This cover closes the belly of a 245 g drone, which also stands on it: floor at z = 0, frame's underside at z = 23.5, x left, y aft, in mm. It meets four frame bosses for 1.4 mm screws, faces at z = 19.5, at (±16, -14.8) and (±6.5, 41), and carries a sensor board (screws at (±8.8, 33), z = 14.6; eyes at (±3, 33)), a 7 mm button with a 9 mm flange seated at z = 11.5 at (0, 19.8), and four 1.6 mm light pins at x = ±1.5 and ±4.5, y = 26.3. It must clear cables about 20 wide in front, a card on the left at y = 2.4 and the 16 mm wide tongue of the circuit board under it (out to x = 21.7, underside at z = 19), a USB-C plug on the right at (y 20, z 17.4), rear hinge barrels 9.7 across entering at (±25.7, 35, 18.5), 30° aft of square, with their wings, and folded motors outboard of x = ±22.7, and let air reach a 2.2 W heat sink with fins 2.9 apart; 60,000 a year.

Mass counts in a 245 g craft, so I mould a thin PC-ABS tub with 0.9 mm walls. Its sides lean outward to the rim, which releases it from the tool, and stay inside the folded motors.

Four hollow feet reach 9.5 mm below the floor of the tub, with rounded soles of about 4 x 5.5 mm. The screws sit in deep wells that end in 1 mm seats at the frame's bosses, so short screws do.

Sixteen slots, 1.5 mm wide, lie between the lines of the heat sink's fins. The front eight run on up the sloping front wall.

The openings for cables, card and hinges are notches that run out at the rim, so the core forms them. Of the openings in the side walls, only the USB window is closed all round. It needs the tool's one slide, and at 12.8 x 7 mm it passes the plug's grip. A raised ring round the button's hole carries its flange, and two bosses hold the sensor board.

The part in FreeCAD (millimetres):

```python
"""Belly cover."""

import math

import FreeCAD as App
import Part
from FreeCAD import Vector

WALL = 1.0  # screw seats and feet
THIN = 0.9  # floor and sides of the tub
DRAFT = 1.0
TAIL_Y = 51.4
UPPER_DECK = 44.3
LOWER_DECK = 23.5
DECK = 1.2
LEDGE = UPPER_DECK - DECK
PILOT = 1.1
CLEAR = 1.6
BOSS = 3.2
SPOT = 3.1
PILOT_DEPTH = 4.3
CAM_BASE = 2
CAM_CREST = 4
CAM_PLAY = 0.1
CAM_LIFT, CAM_RAMP = {"front": 1.9, "rear": 1.7}, {"front": 70, "rear": 102}  # the crests meet at mid-travel; at each stop 18 and 16 degrees of ramp are still in hand
EAR_R = 3.7
JOURNAL_L = 1.3
SPRING_FITTED = 7.6
SOCKET_FLOOR = {"front": 1, "rear": 0.9}
PIN_GRIP = 18
HOUSING_RIB = 0.95
FRONT_PIVOT = (29, -32.5)
FRONT_FOLD = 112
REAR_PIVOT = (30, 32.5)
REAR_FOLD = 180
REAR_AXIS = -30
REAR_AXIS_Z = 18.5
REAR_FACE = 5
MAIN_Z = 19
SINK_FINS = 9
SINK_PITCH = 2.9
SWITCH_AT = (0, 19.8)
BUTTON_D = 7
BUTTON_FLANGE = 9
BUTTON_SEAT = 11.5
LAMPS = (-4.5, -1.5, 1.5, 4.5)
LAMP_Y = 26.3
LAMP_HOLE = 1.9
FLOW_Y = 33
FLOW_Z = 14.6
FLOW_SCREW_X = 8.8
FLOW_EYES = (-3, 3)
FLOW_EYE_D = 4.4
BELLY_Z, BELLY_R = 9.5, 3.5
BELLY_TOP = [(22.2, -19.6, 4), (22.2, TAIL_Y, 2.5), (-22.2, TAIL_Y, 2.5), (-22.2, -19.6, 4)]
BELLY_BOTTOM = [(21, -14.6, 6), (21, 49.5, 5), (-21, 49.5, 5), (-21, -14.6, 6)]
BELLY_SCREWS, BELLY_TUBE, BELLY_JOINT = [(16, -14.8), (-16, -14.8), (6.5, 41), (-6.5, 41)], 5.2, 19.5
FEET, FOOT_TOP, FOOT_SOLE = [(15, 42.5), (15, -5.5)], (6, 9, 2.8), (4, 5.5, 1.8)  # folded, the craft stands on these four
VENT_W, VENT_TOP, VENT_ROWS = 1.5, 15.3, ((-20, -9), (-7, 13))
CABLE_NOTCH = (22, 6.3)
CARD_SLOT = (2.4, 16.6)
WING_NOTCH = (37.2, 18.8, 3.5)  # y, length, depth
USB_Y, USB_WINDOW = 20, (12.8, 7, 2)  # passes a USB-C plug's grip, 12.35 x 6.5
USB_SHELL = (8.94, 3.26)


def tan(degrees):
    return math.tan(math.radians(degrees))


def polar(radius, degrees):
    return radius * math.cos(math.radians(degrees)), radius * math.sin(math.radians(degrees))


def both(*points):
    """The points and their mirror images on the other side."""
    return [(side * x, y) for x, y in points for side in (1, -1)]


def corner(before, at, after, radius):
    """Start, middle and end of the arc that rounds a corner."""
    u, v = (before - at).normalize(), (after - at).normalize()
    half = u.getAngle(v) / 2
    reach = radius / math.tan(half)
    return at + u * reach, at + (u + v).normalize() * (radius / math.sin(half) - radius), at + v * reach


def outline(points, z=0.0, inset=0.0):
    """A closed outline through corners (x, y) or (x, y, radius), moved inward by inset."""
    if sum(a[0] * b[1] - a[1] * b[0] for a, b in zip(points, [*points[1:], points[0]])) < 0:
        points = points[::-1]
    given, moved, radii = [Vector(p[0], p[1], z) for p in points], [], []
    for k, point in enumerate(points):
        u, v = (given[k] - given[k - 1]).normalize(), (given[(k + 1) % len(given)] - given[k]).normalize()
        moved.append(given[k] + Vector(-u.y - v.y, u.x + v.x, 0) * (inset / (1 + u.dot(v))))
        radii.append(max(point[2] - math.copysign(1, u.cross(v).z) * inset, 0.2) if len(point) > 2 else 0)
    turns = [corner(moved[k - 1], at, moved[(k + 1) % len(moved)], radii[k]) if radii[k] else (at,) for k, at in enumerate(moved)]
    edges = []
    for last, turn in zip([turns[-1], *turns], turns):
        edges.append(Part.LineSegment(last[-1], turn[0]).toShape())
        if len(turn) > 1:
            edges.append(Part.Arc(*turn).toShape())
    return Part.Wire(edges)


def oblong(x, y, width, length, radius=0):
    return [(x + i * width / 2, y + j * length / 2, radius)[: 3 if radius else 2] for i, j in ((1, -1), (1, 1), (-1, 1), (-1, -1))]


def prism(points, start, end, draft=0.0):
    """An outline drawn from one height to another; it narrows by the draft on its way."""
    if draft:
        return Part.makeLoft([outline(points, start), outline(points, end, abs(end - start) * tan(draft))], True, True)
    return Part.Face(outline(points, start)).extrude(Vector(0, 0, end - start))


def posts(places, diameter, start, end, draft=0.0):
    """Round bosses or holes from one height to another; they narrow by the draft on their way."""
    height, bottom = abs(end - start), min(start, end)
    if not draft:
        return [Part.makeCylinder(diameter / 2, height, Vector(x, y, bottom)) for x, y in places]
    tip = diameter / 2 - height * tan(draft)
    lower, upper = (diameter / 2, tip) if end > start else (tip, diameter / 2)
    return [Part.makeCone(lower, upper, height, Vector(x, y, bottom)) for x, y in places]


def pair(shape):
    """A feature of the left side and its mirror image."""
    return [shape, shape.mirror(Vector(0, 0, 0), Vector(1, 0, 0))]


def sided(origin, x_dir, z_dir, side):
    """A place on the left (side 1) or its counterpart on the right (side -1)."""
    origin, x_dir, z_dir = (Vector(side * v[0], v[1], v[2]) for v in (origin, x_dir, z_dir))
    return App.Placement(origin, App.Rotation(x_dir, z_dir.cross(x_dir), z_dir, "ZXY"))


def hinge_place(end, side=1):
    """On the face that anchors the fixed cam, with z into the spring's socket. In front the arm has the socket, at the rear the frame."""
    if end == "front":
        return sided((*FRONT_PIVOT, LEDGE), (1, 0, 0), (0, 0, -1), side)
    inward = Vector(*polar(-1, REAR_AXIS), 0)
    return sided(Vector(*REAR_PIVOT, REAR_AXIS_Z) + inward * REAR_FACE, (0, 0, 1), inward, side)


def half_fold(end):
    return (FRONT_FOLD if end == "front" else REAR_FOLD) / 2


def cam_travel(end):
    """How far the sliding cam rises from either stop to mid-travel."""
    return CAM_LIFT[end] * (half_fold(end) - CAM_CREST) / CAM_RAMP[end]


def hinge_stack(end):
    """Along the hinge: the sliding cam's back, the socket's floor, the pin's head and the ring."""
    cam = JOURNAL_L + 2 * CAM_LIFT[end] - cam_travel(end) + CAM_BASE
    head = cam + SPRING_FITTED + SOCKET_FLOOR[end]
    return cam, cam + SPRING_FITTED, head, head - PIN_GRIP


def round_bottom(shape, z, radius):
    """Fillet the edges that lie at height z."""
    return shape.makeFillet(radius, [e for e in shape.Edges if abs(e.CenterOfMass.z - z) < 0.001])


def pod(wall=0.0):
    """The belly cover's outside; with a wall, the room inside it."""
    body = Part.makeLoft([outline(BELLY_BOTTOM, BELLY_Z + wall, 0.92 * wall), outline(BELLY_TOP, LOWER_DECK, 1.05 * wall)], True, True)
    return round_bottom(body, BELLY_Z + wall, BELLY_R - wall)


def foot(at, top, bottom, wall=0.0):
    body = Part.makeLoft([outline(oblong(*at, *size), z, wall) for size, z in ((FOOT_SOLE, bottom), (FOOT_TOP, top))], True, True)
    return body if wall else round_bottom(body, bottom, 0.8)


def belly_notches():
    """In the rim: for the gimbal's cables, the memory card and the rear hinges."""
    r, rise = EAR_R + 2 * CAM_PLAY + HOUSING_RIB + 0.3, LOWER_DECK + 1 - REAR_AXIS_Z
    flare = r + (rise + r) * tan(DRAFT)
    hinge = prism([(rise, -flare), (rise, flare), (-r, r, r - 0.2), (-r, -r, r - 0.2)], 0, hinge_stack("rear")[2] + 2)
    return [prism(oblong(0, BELLY_TOP[0][1], CABLE_NOTCH[0], 8), LOWER_DECK - CABLE_NOTCH[1], LOWER_DECK + 1, -DRAFT),
            prism(oblong(BELLY_TOP[0][0], CARD_SLOT[0], 4, CARD_SLOT[1]), MAIN_Z - 0.2, LOWER_DECK + 1, -DRAFT),
            *pair(prism(oblong(BELLY_TOP[0][0], WING_NOTCH[0], 4, WING_NOTCH[1]), LOWER_DECK - WING_NOTCH[2], LOWER_DECK + 1, -DRAFT)),
            *[hinge.transformed(hinge_place("rear", side).toMatrix()) for side in (1, -1)]]


def usb_window(reach=4):
    """In the right wall, in front of the socket under the main board."""
    inner = 2.5 - BELLY_TOP[0][0]
    window = prism(oblong(USB_Y, MAIN_Z - USB_SHELL[1] / 2, *USB_WINDOW), inner, inner - reach, -DRAFT)
    upright = App.Rotation(Vector(0, 1, 0), Vector(0, 0, 1), Vector(1, 0, 0), "ZXY")
    return window.transformed(App.Placement(Vector(0, 0, 0), upright).toMatrix())


floor = BELLY_Z + THIN
room = pod(THIN)
room = room.cut(posts(BELLY_SCREWS, BELLY_TUBE, BELLY_JOINT, BELLY_Z, -DRAFT))
room = room.cut(posts(both((FLOW_SCREW_X, FLOW_Y)), BOSS, FLOW_Z, BELLY_Z, -DRAFT))
room = room.cut(posts([SWITCH_AT], BUTTON_FLANGE, BUTTON_SEAT, BELLY_Z))

cover = pod().fuse([foot(at, floor - 0.2, 0) for at in both(*FEET)]).removeSplitter()
cover = cover.cut(room)
cover = cover.cut([foot(at, floor + 0.2, 1.5, WALL) for at in both(*FEET)])
cover = cover.cut(posts(BELLY_SCREWS, SPOT, BELLY_JOINT - WALL, BELLY_Z - 1, -DRAFT))
cover = cover.cut(posts(BELLY_SCREWS, CLEAR, BELLY_JOINT - 2, BELLY_JOINT + 1))
cover = cover.cut(posts(both((FLOW_SCREW_X, FLOW_Y)), PILOT, FLOW_Z + 1, FLOW_Z - PILOT_DEPTH))
cover = cover.cut(posts([SWITCH_AT], BUTTON_D + 0.3, BELLY_Z - 1, floor + 2))
cover = cover.cut(posts([(x, LAMP_Y) for x in LAMPS], LAMP_HOLE, BELLY_Z - 1, floor + 1))
cover = cover.cut(posts([(x, FLOW_Y) for x in FLOW_EYES], FLOW_EYE_D, BELLY_Z - 1, floor + 1))
cover = cover.cut([prism(oblong((k + 1 - SINK_FINS / 2) * SINK_PITCH, (front + rear) / 2, VENT_W, rear - front, 0.6), BELLY_Z - 1, VENT_TOP, -DRAFT)
                   for k in range(SINK_FINS - 1) for front, rear in VENT_ROWS])
for notch in [*belly_notches(), usb_window()]:
    cover = cover.cut(notch)

result = cover.removeSplitter()
Part.show(result)
```
